A blower's exhaust duct in a floor robot is open below and needs an airtight bottom that also holds it down, 100,000 a year. From the robot's centre at floor level (right, forward, up, mm), the duct's 1.4 thick ABS walls follow (−54.2, 22), (−81.8, 22), (−81.8, 17.5), (−92.6, 17.5), (−101.6, 8.5), (−101.6, −57.5), (−88.6, −57.5), (−88.6, −5), (−85.6, −2), (−66.2, −2), (−54.2, 10) and end at 27.4 up, while a chassis post for a 2.9 mm screw ends at (−48, 9, 26). The points give the walls' outside, and the side between the first two is the open mouth. The duct's outlet is a window round its rear left corner, open down to 27.4: it takes the outer wall behind −45 and the end wall to the left of −96.6. The left wheel housing stands beside the outer wall, at −102. The blower's outlet, 24 wide from −80 to −56, enters the duct's mouth from the front as far back as 18 and has its underside at 32, which leaves an opening below it to close; a blocked outlet means 3 kPa of filtered air.

The bottom must join the duct without leaks, so I mould it in ABS, to be ultrasonically welded to an ABS duct. Between a flat plate and flat wall ends the weld would melt unevenly and could leak, so the plate has an energy director: a pointed ridge 0.4 mm high and 0.8 mm wide at its foot, along the middle of the duct's walls. It melts first and spreads, and the walls come down onto the plate. At the mouth and under the window there is no wall, and so no ridge. The plate is 1.4 mm thick, which just fills the space between post and duct walls. 3 kPa on about 1,650 mm² is only 5 N, so it needs no ribs.

A lip 1 mm high and 1 mm thick runs 0.15 mm inside the duct's walls and locates the two for welding. It stops short of both ends, to leave mouth and outlet free.

The blower's outlet sits higher than the plate. A 1.4 mm wall, 24.2 mm wide, rises to 31.8 mm and closes the mouth to within 0.2 mm of the outlet's underside.

One ear with a 3.2 mm hole reaches the post. An edge gate on the long outer side keeps the weld face clean; its stub is trimmed to 0.2 mm or less, as the wheel housing stands only 0.4 mm away.

The model, in CadQuery:

```python
"""Exhaust floor."""

import math
import cadquery as cq

DRAFT = 1
PLAY = 0.2  # running clearance of mouldings
CLEAR = 3.2
AXLE_Y = -12  # the wheels' axle, behind the robot's middle
HOUSING = (102, 144.5, -41, 70)
HOUSING_CORNER = 7
FAN = (-46, 56)
FAN_Z = (32, 52)
FAN_OUTLET = (-34, -10, -38)
EXHAUST_X, EXHAUST_Y, EXHAUST_Z, EXHAUST_WALL = (-101.6, -88.6), (-57.5, -2, 17.5), (26, 53.7, 69.1), 1.4  # its run along the wheel housing; end and cross run; floor, low and high roof
EXHAUST_SCREW = (-48, 9)
EXHAUST_LAP = 4
WELL = (*HOUSING[:2], HOUSING[2] + AXLE_Y, HOUSING[3] + AXLE_Y)


def rect(x0, x1, y0, y1, z):
    return cq.Workplane("XY", origin=((x0 + x1) / 2, (y0 + y1) / 2, z)).rect(x1 - x0, y1 - y0)


def exhaust_outline(more, past=0):
    """From the blower's outlet across to the left wheel housing, and back along it; past: how far the mouth runs on."""
    (x0, x1), (end_y, rear_y, front_y) = EXHAUST_X, EXHAUST_Y
    left, right, mouth_y = FAN[0] + FAN_OUTLET[0] - 1.8, FAN[0] + FAN_OUTLET[1] + 1.8, FAN[1] + FAN_OUTLET[2] + EXHAUST_LAP + past
    cut = 0.41 * more
    return [(right + more, mouth_y), (left - more, mouth_y), (left - more, front_y + more), (x0 + 9 - cut, front_y + more), (x0 - more, front_y - 9 + cut),
            (x0 - more, end_y - more), (x1 + more, end_y - more), (x1 + more, rear_y - 3 - cut), (x1 + 3 + cut, rear_y - more),
            (right - 12 + cut, rear_y - more), (right + more, rear_y + 12 - cut)]


def director_outlines(inset):
    """The energy director's two strips, left and right of the window, with all their sides moved in by the inset."""
    t = EXHAUST_WALL
    outer = exhaust_outline(0.4 - t / 2 - inset, -inset)
    inner = exhaust_outline(-t / 2 - 0.4 + inset, -inset)
    x, y = EXHAUST_X[0] + 5 + inset, WELL[2] + HOUSING_CORNER + 1 + inset  # the duct has no wall here
    left = [*outer[1:5], (outer[5][0], y), (inner[5][0], y), *inner[4:0:-1]]
    right = [(x, outer[6][1]), *outer[6:], outer[0], inner[0], *inner[:5:-1], (x, inner[6][1])]
    return left, right


def frustum(lower, upper, z0, z1):
    """A solid with flat sides between two outlines that have parallel edges."""
    low = [(x, y, z0) for x, y in lower]
    high = [(x, y, z1) for x, y in upper]
    n = len(low)
    loops = [low, high] + [[low[i], low[(i + 1) % n], high[(i + 1) % n], high[i]] for i in range(n)]
    faces = [cq.Face.makeFromWires(cq.Wire.makePolygon(loop, close=True)) for loop in loops]
    return cq.Workplane(obj=cq.Solid.makeSolid(cq.Shell.makeShell(faces)))


def make_exhaust_floor():
    z, t, mouth_y = EXHAUST_Z[0], EXHAUST_WALL, FAN[1] + FAN_OUTLET[2]
    top = cq.Workplane("XY", origin=(0, 0, z + t))

    floor = cq.Workplane("XY", origin=(0, 0, z)).polyline(exhaust_outline(0)).close().extrude(t)
    lug = cq.Workplane("XY", origin=(EXHAUST_SCREW[0] - 5, EXHAUST_SCREW[1], z)).slot2D(18, 8).extrude(t)
    floor = floor.union(lug)

    # locates the weld
    rib = (
        top.polyline(exhaust_outline(-t - 0.15)).close().extrude(1)
        .cut(top.polyline(exhaust_outline(-t - 1.15)).close().extrude(1))
        .intersect(rect(-120, 0, WELL[2] + HOUSING_CORNER, mouth_y - 1, z + t).extrude(1))
    )
    floor = floor.union(rib)

    # The energy director, drawn as moulded: it melts, and the duct's walls come down onto the plate
    inset = 0.4 * math.tan(math.radians(41))
    for lower, upper in zip(director_outlines(0), director_outlines(inset)):
        floor = floor.union(frustum(lower, upper, z + t, z + t + 0.4))

    # closes the mouth under the blower's outlet
    sill = rect(FAN[0] + FAN_OUTLET[0] - 0.1, FAN[0] + FAN_OUTLET[1] + 0.1, mouth_y + 1.4, mouth_y + 2.8, z + t)
    floor = floor.union(sill.extrude(FAN_Z[0] - PLAY - z - t, taper=DRAFT))

    screw_hole = cq.Workplane("XY", origin=(*EXHAUST_SCREW, z)).circle(CLEAR / 2).extrude(t)
    return floor.cut(screw_hole)


result = make_exhaust_floor()
```
